On the suction head of a glazing robot this bar carries two vacuum pads, one on either side of its middle, where it is welded across a slider 70 mm wide. Each pad's holder is a sleeve 80 mm long, made to fit the bar, which the user sets by hand, in steps of 60 mm or less, from 220 to 440 mm from the middle and clamps with a knob that ends in a 7 mm coned point; it must not slip under load or come off the end. A pad normally carries 1.3 kN square to the bar, and 3.9 kN if half of the head's six pads fail, because of the three left only the two at opposite corners then bear the 800 kg pane, outdoors; 120 bars a year.

Sleeves slide best on a plain square section, so I saw the bar from 50 x 50 x 5 hollow section in S355 and have it zinc plated. At the slider's edge, 3.9 kN × 405 mm is 1.58 kN m. With a modulus of 10.8 cm³ that is about 146 MPa, in the failure case, under half of the steel's yield strength of 355 MPa.

Friction under a knob can't be trusted with a pane. On one face there are five drilled recesses a side, 55 apart from 440 to 220, and the knob's point drops into one of them. They are 7.5 wide and 2 deep before the drill's cone, so they don't break through the 5 mm wall. Small marks show where the sleeve's inner edge stands at each step.

On the opposite face, M5 holes at 176 and 484 from the middle take stop screws at both ends of each sleeve's travel. The length of 1,010 leaves about 20 mm beyond the outer ones.

The model, in CadQuery:

```python
"""Crossbar."""

import math
import cadquery as cq

SIDES = (-1, 1)  # the two sides of the bar's middle
END_PLAY = 0.5
BAR_T = 5
CROSS_BAR = 50
CROSS_L = 1010
SLEEVE_L = 80
CROSS_PAD_Z = 440
INDEX_PITCH = 55
OUTER_STEPS = 4
STOP_HEAD = 8.5
MARK = (3, 0.5)
DOG = 7
DOG_DEEP = 2


def hollow_section(length, width, high, wall):
    """Cold-formed hollow section, EN 10219, along the x axis."""
    outside = cq.Workplane("XY").box(length, width, high).edges("|X").fillet(2 * wall)
    inside = cq.Workplane("XY").box(length, width - 2 * wall, high - 2 * wall).edges("|X").fillet(wall)
    return outside.cut(inside)


def stop_places(far, steps, length):
    """The two screws between which a sleeve slides."""
    beyond = (length + STOP_HEAD) / 2
    return far - steps * INDEX_PITCH - beyond, far + beyond


def pointed(d, depth):
    """What a 118 degree drill takes out above z = 0, drilling upwards."""
    tip = depth + d / 2 / math.tan(math.radians(59))
    return (
        cq.Workplane("XZ")
        .polyline([(0, 0), (d / 2, 0), (d / 2, depth), (0, tip)])
        .close()
        .revolve(360, (0, 0), (0, 1))
    )


def index_recesses(body, bar, side, far, steps, length):
    """A recess for the knob's point at each step, and a mark where the inner edge of a sleeve of this length then stands."""
    for back, size in ((0, (DOG + END_PLAY, DOG_DEEP)), (length / 2, MARK)):
        drill = pointed(*size)
        for k in range(steps + 1):
            body = body.cut(drill.translate((side * (far - back - k * INDEX_PITCH), 0, -bar / 2)))
    return body


CROSS_STOPS = [(s * x, 0) for s in SIDES for x in stop_places(CROSS_PAD_Z, OUTER_STEPS, SLEEVE_L)]

bar = hollow_section(CROSS_L, CROSS_BAR, CROSS_BAR, BAR_T)
bar = bar.cut(
    cq.Workplane("XY", origin=(0, 0, CROSS_BAR / 2))
    .pushPoints(CROSS_STOPS)
    .circle(5 / 2)
    .extrude(-BAR_T)
)
for s in SIDES:
    bar = index_recesses(bar, CROSS_BAR, s, CROSS_PAD_Z, OUTER_STEPS, SLEEVE_L)

result = bar
```
